- Fixed post on which a robot's camera turret turns through ±180°. It also brings the cables up through the turning axis.
- Datum: the underside, on the axis; z up.
- Below: a plate with four M5 screws on a 24 mm square, reaching 8 mm in. A 22 mm push-in cap closes the foot.
- Turret bearings: two 25 × 37 × 7, at z 99 and 122, with a spacer between the inner rings. Lip seal on 28 mm at z 95 to 99. The turret's 80 mm flange starts at z 94.
- On top, the motor's hollow output, 11 mm bore, presses on the upper inner ring at z 129. It has three M3 screws on a 17.5 circle, reaching 9 mm in.
- Two 5 mm cables enter through M12 glands, from the right at z 20 and from the rear at z 36.
- Turret 4 kg, centre of gravity at z 270, shocks of 5 g. Wet. 30 a year.

Post, seal seat and bearing spindle share one axis, so they are turned in one piece from 6061 bar. The bearing seats are masked when it is anodised. The seal seat keeps its film and is polished, as bare 6061 would corrode and wear under the lip.

The lower 57 mm is 44 mm across with a 22 mm bore: 11 mm of wall for the gland threads, and space inside for the cables to turn upward. The round outside has no flat for a gland's gasket: 7.5 mm from the gland's middle it has fallen away by 1.3 mm. So the glands go in without gaskets and are set in sealing thread lock, which closes their threads. One that is taken out is cleaned and set afresh. Above it a 60 mm head ends at z 93, 1 mm under the turning flange, and shields the lip seal.

The spindle steps from 28 mm for the seal to 25 for the bearings, and the step at z 99 carries the lower inner ring. The top ends at 128.9, a tenth below the upper ring, so the motor's output clamps the whole bearing stack.

An 11 mm bore passes both cables. A shock of 196 N acts 171 mm above the step: 33,500 / 1,476 mm³ = 23 MPa.

A small M3 hole in the head is a fixing point.

CAD program (CadQuery, mm):

```python
"""Column."""

import math
import cadquery as cq

PITCH = {2: 0.4, 3: 0.5, 4: 0.7, 5: 0.8, 6: 1, 8: 1.25, 10: 1.5, 12: 1.75, 14: 2}
GLAND_THREAD = 12
PAN_BEARING = (25, 37, 7)
CLOVER_SCREWS = [(x, y) for x in (-12, 12) for y in (-12, 12)]
COLUMN_D, COLUMN_L, COLUMN_HEAD, COLUMN_GLANDS = 44, 57, (60, 93), [(90, 20), (0, 36)]
COLUMN_ROOM = (22, 70)
SPINDLE_BORE = 11
PAN_SEAL = (28, 37, 4)
PAN_SEATS = (99, 122)
SPINDLE_CIRCLE = 17.5


def section(profile):
    """The points of the half section through corners (diameter, z) or (diameter, z, chamfer)."""
    corners, points = [cq.Vector(p[0] / 2, p[1]) for p in profile], []
    for k, (corner, given) in enumerate(zip(corners, profile)):
        neighbours = corners[k - 1], corners[(k + 1) % len(corners)]
        points += [corner + (n - corner).normalized() * given[2] for n in neighbours] if len(given) > 2 else [corner]
    return [(p.x, p.y) for p in points]


def tapped(places, size, grip):
    """A blind thread for a screw that goes in by grip, with the tap's lead and the core hole under it."""
    pitch = PITCH[size]
    thread = math.ceil(2 * (grip + 1.6 * pitch)) / 2
    core = thread + math.ceil(4 * pitch) / 2
    return places.circle(size / 2).extrude(-thread).union(places.circle((size - pitch) / 2).extrude(-core))


COLUMN_PLUG = cq.Plane((-COLUMN_HEAD[0] / 2, 0, COLUMN_L + 7), (0, 1, 0), (-1, 0, 0))  # a fixing point, closed by a screw
SPINDLE_TOP = PAN_SEATS[1] + PAN_BEARING[2]


def make_column():
    (head, shoulder), seat = COLUMN_HEAD, PAN_BEARING[0]
    profile = [
        (COLUMN_ROOM[0], 0, 0.5),
        (COLUMN_D, 0, 0.5),
        (COLUMN_D, COLUMN_L),
        (head, COLUMN_L, 2.5),
        (head, shoulder, 0.5),
        (PAN_SEAL[0], shoulder),
        (PAN_SEAL[0], PAN_SEATS[0], 0.3),
        (seat, PAN_SEATS[0]),
        (seat, SPINDLE_TOP - 0.1, 0.4),
        (SPINDLE_BORE, SPINDLE_TOP - 0.1),
        (SPINDLE_BORE, COLUMN_ROOM[1]),
        COLUMN_ROOM,
    ]
    column = cq.Workplane("XZ").polyline(section(profile)).close().revolve(360, (0, 0), (0, 1))

    under = cq.Workplane(cq.Plane((0, 0, 0), (1, 0, 0), (0, 0, -1)))
    column = column.cut(tapped(under.pushPoints(CLOVER_SCREWS), 5, 8))
    top = cq.Workplane("XY", origin=(0, 0, SPINDLE_TOP - 0.1))
    column = column.cut(tapped(top.polarArray(SPINDLE_CIRCLE / 2, 0, 360, 3), 3, 9))

    # the glands are set in sealing thread lock, as the round has no flat for a gasket
    for angle, z in COLUMN_GLANDS:
        x, y = math.cos(math.radians(angle)), math.sin(math.radians(angle))
        port = cq.Plane((x * COLUMN_D / 2, y * COLUMN_D / 2, z), (0, 0, 1), (x, y, 0))
        column = column.cut(cq.Workplane(port).circle(GLAND_THREAD / 2).extrude(-14))

    return column.cut(tapped(cq.Workplane(COLUMN_PLUG), 3, 6))


result = make_column()
```
